Please design the hub for a small aircraft wheel, used at the nose and on both main legs.

Measure from the wheel's mid-plane. Two sealed ball bearings, 6 × 15 × 5 mm, carry it, with their outer faces 13 mm to each side. A spacer tube of 8.5 mm diameter runs between their inner rings. The hollow rubber tyre is 100 mm in outside diameter. Its inner face is 44.1 mm in diameter and 21.9 mm wide, and it must not creep sideways.

A hard landing loads the wheel with 412 N. On a rolling touchdown at 70 km/h it spins up to about 3,700 rpm at once. Grass, water and grit get everywhere.

Quantity: 120 a year. Mass counts, as all three wheels are carried for the whole flight.

The bearings decide the process, because both seats must be round and in line. The hub is turned from 6061-T6 bar with a seat from each side, then drilled in a jig and anodised against wet grit. Both seats are plugged for the anodising, as a film 0.02 mm thick would narrow them by about 0.02 mm and squeeze the bearings too tightly.

Each seat is 14.99 mm in diameter and 5 mm deep, a light press fit for the outer ring. A 13 mm bore between them leaves a 1 mm shoulder that sets the bearings' distance and clears the spacer.

The rim is 44 mm in diameter, so the tyre, once stretched over a flange, sits on it with 0.05 mm all round for adhesive. A flange 2.5 mm high at each end keeps it from creeping. The flanges are 2 mm wide, which leaves 22 mm between them for the tyre.

Six 9 mm holes on a 30 mm circle take out weight. They leave 3 mm of metal to the bearing seats and 2.5 mm to the rim.

The part in build123d (millimetres):

```python
"""Wheel hub."""

from build123d import *

RIM_D = 44
HUB_W = 26
BEARING_D = 15
BEARING_W = 5


def turned(profile):
    """A solid of revolution about z from (diameter, z) corners."""
    with BuildPart() as piece:
        with BuildSketch(Plane.XZ):
            Polygon(*[(d / 2, z) for d, z in profile], align=None)
        revolve(axis=Axis.Z)
    return piece.part


HUB_RIM = [(RIM_D, 0), (RIM_D, HUB_W / 2 - 2), (RIM_D + 5, HUB_W / 2 - 2), (RIM_D + 5, HUB_W / 2 - 0.5), (RIM_D + 4, HUB_W / 2)]
HUB_SEAT = BEARING_D - 0.01  # M7
HUB_BORE = [(HUB_SEAT + 0.8, HUB_W / 2), (HUB_SEAT, HUB_W / 2 - 0.4), (HUB_SEAT, HUB_W / 2 - BEARING_W), (13, HUB_W / 2 - BEARING_W)]
HUB_HOLES, HUB_HOLE_D, HUB_PCD = 6, 9, 30

half = HUB_RIM[1:] + HUB_BORE
with BuildPart() as hub:
    add(turned(half + [(d, -z) for d, z in half[::-1]]))
    with PolarLocations(HUB_PCD / 2, HUB_HOLES):
        Hole(HUB_HOLE_D / 2)

result = hub.part
```
